Two clips that hold a USB modem must sit 20 mm above the flat deck of a small rover, and this piece carries them; ten are needed a year. Four M3 bolts pass down through clips, rail and deck on one line, at 0, 11, 56 and 67 mm from the foremost. A 7 mm sleeve round each bolt takes the clamping force and must be able to drop in from above. A shelf ends 22 mm ahead of the first bolt, and the foot of a rib stands 0.7 mm proud of the deck from 10 mm behind the last. The modem weighs about 0.1 kg, so a 5 g bump adds only 5 N.

The height is the main demand, and 20 mm square tube meets it as bought. I use 6063-T6 with a 1.5 mm wall, sawn to 88 mm and drilled; folding a channel would add work and gain nothing.

The lower wall has 3.4 mm holes for the bolts. The upper wall has 7.1 mm holes, so each sleeve passes through it and stands on the lower wall. The bolts then squeeze the sleeves and not the hollow tube.

The tube starts 16 mm ahead of the first bolt, 6 mm short of the shelf. It ends 5 mm behind the last, which leaves 5 mm to the rib. That end has only 1.45 mm of metal beyond the upper hole, which is acceptable because the sleeve carries the clamp load.

The part in FreeCAD (millimetres):

```python
"""Modem rail. y runs rearward, with the foremost bolt at y = 134; z = 0 is the tube's axis, 10 mm above the deck."""

import FreeCAD as App
import Part
from FreeCAD import Vector

BOLT_HOLE = 3.4
RAIL = 20
RAIL_Y = (118, 206)
CLIP_Y = (116, 219)
CLIP_BOLTS = (18, 29)


def holes(points, d, depth):
    return [Part.makeCylinder(d / 2, depth, Vector(*p)) for p in points]


RAIL_BOLTS = [CLIP_Y[0] + d for d in CLIP_BOLTS] + [CLIP_Y[1] - d for d in CLIP_BOLTS]
RAIL_WALL, SPACER_HOLE = 1.5, 7.1

length = RAIL_Y[1] - RAIL_Y[0]
bore = RAIL - 2 * RAIL_WALL

rail = Part.makeBox(RAIL, length, RAIL, Vector(-RAIL / 2, RAIL_Y[0], -RAIL / 2))
rail = rail.cut(Part.makeBox(bore, length, bore, Vector(-bore / 2, RAIL_Y[0], -bore / 2)))
rail = rail.cut(holes([(0, y, -RAIL / 2) for y in RAIL_BOLTS], BOLT_HOLE, RAIL))
rail = rail.cut(holes([(0, y, 0) for y in RAIL_BOLTS], SPACER_HOLE, RAIL))  # the spacers drop in from above

result = rail.removeSplitter()
Part.show(result)
```
